A desktop robot's plastic foot needs a strong anchor for the clamp ring that holds its turning bearing down. This part is that anchor. Dimensions are from the centre of its underside, angles anticlockwise from +X, with the back at 90°.

- It lies in a pocket Ø36.3 and 1.5 deep, with a flat 17.15 in front of the centre, and is bonded underneath to an adhesive pad.
- Three M2 screws come from above at radius 6.9, at 45, 165 and 285°. Their tips end 0.1 above the underside.
- A 30 N push on the robot's crown tips the clamp ring with 3.1 N·m, which is about 130 N on the worst screw.
- A Ø5 motor shaft ends on the axis, 0.7 above the underside.
- A supply lead of Ø1.4 comes in from the back at this level and curves upward, to stand 5.7 behind the axis at a height of 5.1.
- Added weight low down is welcome.
- 20,000 a year, in cars from −20 to 70 °C.

The threads decide the material. With 1.4 mm of engagement, 130 N on about π × 1.6 × 1.4 / 2 = 3.5 mm² of thread is 37 MPa, which is easy for steel and heavy for a plastic at 70 °C.

It is stamped from 1.5 mm galvanised sheet, which fills the pocket's depth. The holes are pierced and tapped before the blank is cut out, so the threads need no second set-up.

The Ø36 disc spreads the push over a wide part of the pad and adds about 11 g at the lowest point. A flat 17 mm in front of the centre keeps it from turning in the pocket, so the threads meet their screws as long as it lies right side up. The centre hole of 5.4 mm clears the shaft's tip. A slot 2.4 mm wide, open at the back, takes the lead at the plate's own level, so the lead adds no height.

The part in build123d (millimetres):

```python
"""Ballast."""

import math
from build123d import *

DRAFT = 0.6  # degrees, the default in pins(); this plate's holes are straight
SCREW = 2
BALLAST_R, BALLAST_T, BALLAST_FLAT, BALLAST_CENTRE = 18, 1.5, 17, 5.4
FOOT_SCREW_R = 6.9
FOOT_SCREW_ANGLES = (45, 165, 285)
LANE_W = 2.4
LANE_END = 7.2
BOTTOM = (Align.CENTER, Align.CENTER, Align.MIN)


def polar(radius, angle):
    return radius * math.cos(math.radians(angle)), radius * math.sin(math.radians(angle))


def circle_of(radius, angles):
    return [polar(radius, angle) for angle in angles]


def pins(places, d, root, tip, plane=Plane.XY, mode=Mode.ADD, draft=DRAFT):
    """Bosses or holes of diameter d at the tip, which widen toward the root by the draft."""
    wide, length = d / 2 + abs(tip - root) * math.tan(math.radians(draft)), abs(tip - root)
    with Locations(plane.offset(min(root, tip))), Locations(*places):
        if draft:
            Cone(*((wide, d / 2) if root < tip else (d / 2, wide)), length, align=BOTTOM, mode=mode)
        else:
            Cylinder(d / 2, length, align=BOTTOM, mode=mode)


def holes(places, d, mouth, end, plane=Plane.XY, draft=0):
    pins(places, d, mouth, end, plane, Mode.SUBTRACT, draft)


FOOT_SCREWS = circle_of(FOOT_SCREW_R, FOOT_SCREW_ANGLES)


def ballast_outline(play):
    with BuildSketch() as outline:
        Circle(BALLAST_R + play)
        with Locations((0, -BALLAST_FLAT - play)):
            Rectangle(BALLAST_R, 2, align=(Align.CENTER, Align.MAX), mode=Mode.SUBTRACT)
    return outline.sketch


def ballast_blank():
    with BuildSketch() as outline:
        add(ballast_outline(0))
        with Locations((0, BALLAST_R)):  # the lead lies in this slot
            SlotCenterToCenter(2 * (BALLAST_R - LANE_END), LANE_W, rotation=90, mode=Mode.SUBTRACT)
    return outline.sketch


with BuildPart() as ballast:
    extrude(ballast_blank(), BALLAST_T)
    holes([(0, 0)], BALLAST_CENTRE, 0, BALLAST_T)
    holes(FOOT_SCREWS, SCREW, 0, BALLAST_T)  # tapped M2

result = ballast.part
```
